This end piece of a small stepper motor carries the front bearing, centres it in the stator and bolts the motor to a bracket; 100,000 are needed a year. Forward from the stator's end face, the bracket face is at 11 mm, with a 38.1 mm pilot 1.6 mm high and four 5 mm screws on a 47.14 mm square whose 8.5 mm heads go in from the stator side; the 8 x 22 mm bearing ends at 10.5 mm, the stator bore is 34 mm H6 and the rotor starts 2.5 mm inside it, the winding end reaches 5.2 mm between a 36 mm bore and an octagon 50.4 mm across flats, and four M3 clamping screws, with heads 5 by 2.1 mm, stand 25.4 mm sideways and 15.9 mm up or down from the axis. The bearing pushes 102 N sideways and 57 N forward, the torque is 1.8 N m, and the section must stay within 57 mm square.

A few faces must be accurate and the rest only has to clear its neighbours, so at this volume I die-cast the cap in A380 aluminium and turn what matters. The stack face, a 34 mm spigot 1.8 mm high and the 22 mm bearing seat are turned in one chucking, which keeps the bearing on the stator's axis. Pilot and mounting face follow, located from the seat.

Seating the bearing at 10.5 mm uses the pilot's height: 2.1 mm of metal remains in front of the outer ring. The flange is 4 mm thick, and behind it the corners are notched for the mounting screws' heads. The clamping screws sit in pockets 2.5 mm deep, so their heads stay 0.4 mm below the bracket face.

A recess 52.2 mm across flats clears the winding end by 0.9 mm a side at the stack. A groove 3 mm wide splits the hub, which would otherwise be a 6 mm thick lump at the spigot, into walls of about 1.5 mm.

The model, in FreeCAD:

```python
"""Front cap."""

import FreeCAD as App
import Part
from FreeCAD import Vector
from math import cos, radians, sin, tan

WIDTH = 56
LOBE = 37.5
CAP = 11  # each cap, from its outer face to the stack
CAP_CORNER, CAP_NOTCH = 2.8, 6
TIE_CIRCLE, TIE_ANGLE = 60, 32
TIE_X, TIE_Y = TIE_CIRCLE / 2 * cos(radians(TIE_ANGLE)), TIE_CIRCLE / 2 * sin(radians(TIE_ANGLE))
TIES = [(-TIE_X, TIE_Y), (TIE_X, TIE_Y), (TIE_X, -TIE_Y), (-TIE_X, -TIE_Y)]
TIE_HOLE = 3.4
MOUNT_PITCH, MOUNT_D, MOUNT_SINK = 47.14, 5.1, 6.1
PILOT_D, PILOT_H = 38.1, 1.6
RELIEF_W, RELIEF_DEPTH = 1.4, 0.1  # round the pilot's foot; it runs out at the turning tool's lead angle
FLANGE, FLANGE_CORNER, FLANGE_EDGE = 4, 2.5, 1.5
POCKET_W, POCKET_DEPTH, POCKET_FLARE = 7, 2.5, 2.5  # for the screw heads
OPENING = 11
BORE = 34
POLES = 8
HALF_POLE = 180 / POLES
STOCK, DRAFT, CORE_DRAFT, CHAMFER = 0.3, 1.5, 3, 0.3
SPIGOT_D, SPIGOT_H, SPIGOT_STEP = BORE, 1.8, 0.3  # h6 in the stack's H6
RECESS_W = 52.2
RECESS_CORNER = 4
FRONT_RECESS = 7.5
GROOVE_D, GROOVE_W, GROOVE_DEPTH = 28.2, 3, 7  # cores out the hub
SEAT_D = 22
FRONT_SEAT = 10.5
CLEAR_D, CLEAR_DEPTH = 16, 0.4  # frees the inner ring


def slope(depth, angle=CORE_DRAFT):
    return depth * tan(radians(angle))


def turned(*points):
    """A section of (radius, height) points, revolved about the shaft axis."""
    section = [Vector(r, 0, h) for r, h in points]
    return Part.Face(Part.makePolygon(section + section[:1])).revolve(Vector(0, 0, 0), Vector(0, 0, 1), 360)


def edges_at(shape, height):
    """The edges that lie level at a height."""
    return [e for e in shape.Edges if all(abs(v.Z - height) < 1e-4 for v in e.Vertexes)]


def arc(x, y, radius, start, end):
    """An arc about (x, y) from one angle to another."""
    angles = [radians(a) for a in (start, (start + end) / 2, end)]
    return Part.Arc(*[Vector(x + radius * cos(a), y + radius * sin(a), 0) for a in angles]).toShape()


def rounded(corners):
    """A polygon of (x, y, radius) corners."""
    points = [Vector(x, y, 0) for x, y, _ in corners]
    arcs = []
    for i, (_, _, radius) in enumerate(corners):
        corner = points[i]
        back = (points[i - 1] - corner).normalize()
        ahead = (points[(i + 1) % len(points)] - corner).normalize()
        half = back.getAngle(ahead) / 2
        inward = (back + ahead).normalize()
        arcs.append((
            corner + back * (radius / tan(half)),
            corner + inward * (radius / sin(half) - radius),
            corner + ahead * (radius / tan(half)),
        ))
    edges = []
    for i, points_on_arc in enumerate(arcs):
        edges.append(Part.LineSegment(arcs[i - 1][2], points_on_arc[0]).toShape())
        edges.append(Part.Arc(*points_on_arc).toShape())
    return Part.Wire(edges)


def drafted(profile, base, height, angle):
    """A profile raised from the base height, its sides drawn in by the draft angle."""
    start = profile(0).translated(Vector(0, 0, base))
    end = profile(slope(abs(height), angle)).translated(Vector(0, 0, base + height))
    return Part.makeLoft([start, end], True, True)


def outline(inset):
    """The square body with its corners notched for the mounting screws."""
    side, lobe = WIDTH / 2 - inset, LOBE / 2 - inset
    corner, notch = CAP_CORNER - inset, CAP_NOTCH + inset
    return rounded([
        (side, -lobe, corner), (side, lobe, corner), (lobe, lobe, notch),
        (lobe, side, corner), (-lobe, side, corner), (-lobe, lobe, notch),
        (-side, lobe, corner), (-side, -lobe, corner), (-lobe, -lobe, notch),
        (-lobe, -side, corner), (lobe, -side, corner), (lobe, -lobe, notch),
    ])


def flange_outline(inset):
    side, corner = WIDTH / 2 - inset, FLANGE_CORNER - inset
    return rounded([(side, -side, corner), (side, side, corner), (-side, side, corner), (-side, -side, corner)])


def octagon(inset):
    """With a flat behind each pole, and a corner behind each slot."""
    radius = (RECESS_W / 2 + slope(SPIGOT_H) - inset) / cos(radians(HALF_POLE))
    angles = [radians(HALF_POLE * (2 * i + 1)) for i in range(POLES)]
    return rounded([(radius * cos(a), radius * sin(a), RECESS_CORNER - inset) for a in angles])


def cap_core(seat, recess):
    """The hollows cast in a cap: coil recess, groove in the hub, bearing pocket and shaft opening."""
    hub, pocket = SPIGOT_D / 2 + STOCK, SEAT_D / 2 - STOCK
    floor, clear, depth = seat - STOCK, seat + CLEAR_DEPTH, SPIGOT_H + recess
    coils = drafted(octagon, -SPIGOT_H, depth, CORE_DRAFT)
    coils = coils.cut(Part.makeCone(hub, hub + slope(depth), depth, Vector(0, 0, -SPIGOT_H)))
    coils = coils.makeFillet(1, edges_at(coils, recess))
    inner, outer = (GROOVE_D - GROOVE_W) / 2, (GROOVE_D + GROOVE_W) / 2
    narrowing = slope(SPIGOT_H + GROOVE_DEPTH)
    groove = turned((inner, -SPIGOT_H), (outer, -SPIGOT_H),
                    (outer - narrowing, GROOVE_DEPTH), (inner + narrowing, GROOVE_DEPTH))
    groove = groove.makeFillet(0.8, edges_at(groove, GROOVE_DEPTH))
    bearing = turned((0, -SPIGOT_H), (pocket, -SPIGOT_H), (pocket - slope(SPIGOT_H + floor), floor),
                     (CLEAR_D / 2, floor), (CLEAR_D / 2 - clear + floor, clear), (OPENING / 2, clear),
                     (OPENING / 2 + 0.1, CAP + PILOT_H), (0, CAP + PILOT_H))
    bearing = bearing.makeFillet(0.6, [max(edges_at(bearing, floor), key=lambda e: e.Curve.Radius)])
    return [coils, groove, bearing]


def cap_turning(seat):
    """What the lathe takes from a cap in one chucking: stack face, spigot and bearing seat."""
    spigot, bore, top = SPIGOT_D / 2, SEAT_D / 2, -SPIGOT_H
    face = turned((spigot - CHAMFER, top), (WIDTH, top), (WIDTH, 0), (spigot + 2, 0), (spigot + 2, SPIGOT_STEP),
                  (spigot, SPIGOT_STEP), (spigot, top + CHAMFER))
    return [face, turned((0, top), (bore + CHAMFER, top), (bore, top + CHAMFER), (bore, seat), (0, seat))]


def pocket_outline(inset):
    side = WIDTH / 2 - TIE_X
    radius, flare = POCKET_W / 2 - slope(POCKET_DEPTH), POCKET_FLARE
    neck, mouth, bend = side + 0.7 - flare, side + 0.7 + flare, radius + flare
    half = radius - inset
    return Part.Wire([
        Part.LineSegment(Vector(0, half, 0), Vector(neck, half, 0)).toShape(),
        arc(neck, bend, flare + inset, -90, 0),
        arc(mouth, bend, flare - inset, 180, 90),  # from here on it is clear of the side
        arc(mouth, 0, bend + flare - inset, 90, -90),
        arc(mouth, -bend, flare - inset, -90, -180),
        arc(neck, -bend, flare + inset, 0, 90),
        Part.LineSegment(Vector(neck, -half, 0), Vector(0, -half, 0)).toShape(),
        arc(0, 0, half, -90, -270),
    ])


def screw_pocket():
    """Room for a screw's head, flared where it opens to the side."""
    pocket = drafted(pocket_outline, 0, POCKET_DEPTH + STOCK, -CORE_DRAFT)
    return pocket.makeFillet(0.6, edges_at(pocket, 0))


def front_casting():
    body = drafted(outline, CAP - FLANGE, FLANGE - CAP - STOCK, DRAFT)
    flange = drafted(flange_outline, CAP - FLANGE, FLANGE + STOCK, DRAFT)
    flange = flange.makeFillet(FLANGE_EDGE, edges_at(flange, CAP + STOCK))
    pilot = Part.makeCone(PILOT_D / 2 + STOCK + slope(PILOT_H), PILOT_D / 2 + STOCK, PILOT_H, Vector(0, 0, CAP))
    spigot = Part.makeCylinder(SPIGOT_D / 2 + 1, SPIGOT_H, Vector(0, 0, -SPIGOT_H))
    casting = body.fuse(flange).fuse(pilot).fuse(spigot).removeSplitter()
    casting = casting.cut(cap_core(FRONT_SEAT, FRONT_RECESS))
    casting = casting.makeFillet(0.3, [min(edges_at(casting, CAP + PILOT_H), key=lambda e: e.Curve.Radius)])
    pocket = screw_pocket()
    for x, y in TIES:
        turn = 0 if x > 0 else 180
        casting = casting.cut(
            pocket.rotated(Vector(0, 0, 0), Vector(0, 0, 1), turn).translated(Vector(x, y, CAP - POCKET_DEPTH))
        )
    return casting


pilot, top = PILOT_D / 2, CAP + PILOT_H
cap = front_casting().cut(cap_turning(FRONT_SEAT))
# mounting face, pilot and the relief at its foot
cap = cap.cut(
    turned((pilot - CHAMFER, top), (pilot, top - CHAMFER), (pilot, CAP - RELIEF_DEPTH),
           (pilot + RELIEF_W, CAP), (WIDTH, CAP), (WIDTH, top))
)
mount = turned((0, 0), (MOUNT_D / 2, 0), (MOUNT_D / 2, CAP - (MOUNT_SINK - MOUNT_D) / 2),
               (MOUNT_SINK / 2, CAP), (0, CAP))
for x in (-MOUNT_PITCH / 2, MOUNT_PITCH / 2):
    for y in (-MOUNT_PITCH / 2, MOUNT_PITCH / 2):
        cap = cap.cut(mount.translated(Vector(x, y, 0)))
for x, y in TIES:
    cap = cap.cut(Part.makeCylinder(TIE_HOLE / 2, CAP + SPIGOT_H, Vector(x, y, -SPIGOT_H)))

result = cap.removeSplitter()
Part.show(result)
```
